A folding arm turns by hand on a fixed plastic post and must click into place at both ends of its swing. This part makes the click. It must not turn with the arm.

Heights are below the underside of the arm's eye, radii from the post's axis. The post is 5.25 mm across. The eye's underside has notches across its full width, 0.55 mm deep with 35° flanks. A 7 mm spring of 0.7 mm wire stands on a floor 5 mm down and pushes up with 13 N; free, it is 2 mm longer. Round it is a boss, 9.6 mm across, with its top 1.55 mm down. Two opposite slots in the boss, 1.3 mm wide and flared at the mouth, reach radius 5.2 and go down to the spring's floor.

With the arm on a stop, the notch lies 2° to 3.75° past square to the slots. The rotor and the arm's weight try to turn the arm with 12 N mm. Four per drone, 400,000 a year.

It slides on ABS under load at every fold, so I mould it in acetal, which runs well on ABS without grease.

The body is a ring 9.6 mm across and 0.8 mm thick, with a 5.6 mm bore that is loose on the post. Two bumps, 0.6 mm high, carry the notch's own 35° flanks. They reach from radius 3 to 4.6. On a stop the notch lies slightly askew to them, so they bear at their outer ends and hold 13 x 4.6 x tan 35° = 42 N mm before friction, three and a half times the 12 asked. Because the notch lies past the stop, only one flank of each bump touches, and it presses the arm home.

Square to the bumps, two keys 1.2 mm wide run down outside the spring into the slots. They are 3.3 mm long, so they are already engaged while the spring is still at its free length, and nobody has to align the washer under load. Their pointed ends find the flared mouths.

The part in FreeCAD (millimetres):

```python
"""Detent washer. A cam ring that slides on the post: two pointed keys keep it from turning, and its spring lifts two bumps into the notches of the eye.
z runs up from the ring's underside, which lies about 1 mm below the eye's underside when the arm is on a stop."""

import math
import FreeCAD as App
import Part
from FreeCAD import Vector


def lean(height, draft):
    return abs(height) * math.tan(math.radians(draft))


POST_TIP = 5.1
DETENT_T = 0.8
DETENT_D = 9.6
KEY_L = 3.3
KEY_W = 1.2
KEY_LEAD = 0.8
BUMP_H = 0.6
BUMP_HALF = 0.2
BUMP_R = 4.6
FLANK_ANGLE = 35
SPRING_D = 7


def box(x0, x1, y0, y1, z):
    """A rectangular wire at height z."""
    points = [Vector(x0, y0, z), Vector(x1, y0, z), Vector(x1, y1, z), Vector(x0, y1, z)]
    return Part.makePolygon(points + points[:1])


def pad(points, along):
    """The outline, extruded by a vector."""
    return Part.Face(Part.makePolygon(points + points[:1])).extrude(along)


def ridge(half_top, z0, z1):
    """Section of the detent's bump and of its notches."""
    run = (z1 - z0) / math.tan(math.radians(FLANK_ANGLE))
    return [(-half_top - run, z0), (half_top + run, z0), (half_top, z1), (-half_top, z1)]


ring = Part.makeCylinder(DETENT_D / 2, DETENT_T)
ring = ring.cut(Part.makeCylinder((POST_TIP + 0.5) / 2, DETENT_T))

section = ridge(BUMP_HALF, DETENT_T, DETENT_T + BUMP_H)
bump = pad([Vector(3, y, z) for y, z in section], Vector(BUMP_R - 3, 0, 0))

# key: drafted on all sides, then pointed at its lower end
y0, y1 = SPRING_D / 2 + 0.25, BUMP_R + 0.1
by = lean(KEY_L, 0.6)
key = Part.makeLoft([
    box(-KEY_W / 2, KEY_W / 2, y0, y1, 0),
    box(-KEY_W / 2 + by, KEY_W / 2 - by, y0 + by, y1 - by, -KEY_L),
], True, True)
point = [(-KEY_W, 0), (-KEY_W / 2, KEY_LEAD - KEY_L), (-0.35, -KEY_L), (0.35, -KEY_L), (KEY_W / 2, KEY_LEAD - KEY_L), (KEY_W, 0)]
key = key.common(pad([Vector(x, -6, z) for x, z in point], Vector(0, 12, 0)))

parts = [bump, key]
parts += [p.rotated(Vector(0, 0, 0), Vector(0, 0, 1), 180) for p in parts]
washer = ring.multiFuse(parts).removeSplitter()

result = washer
Part.show(result)
```
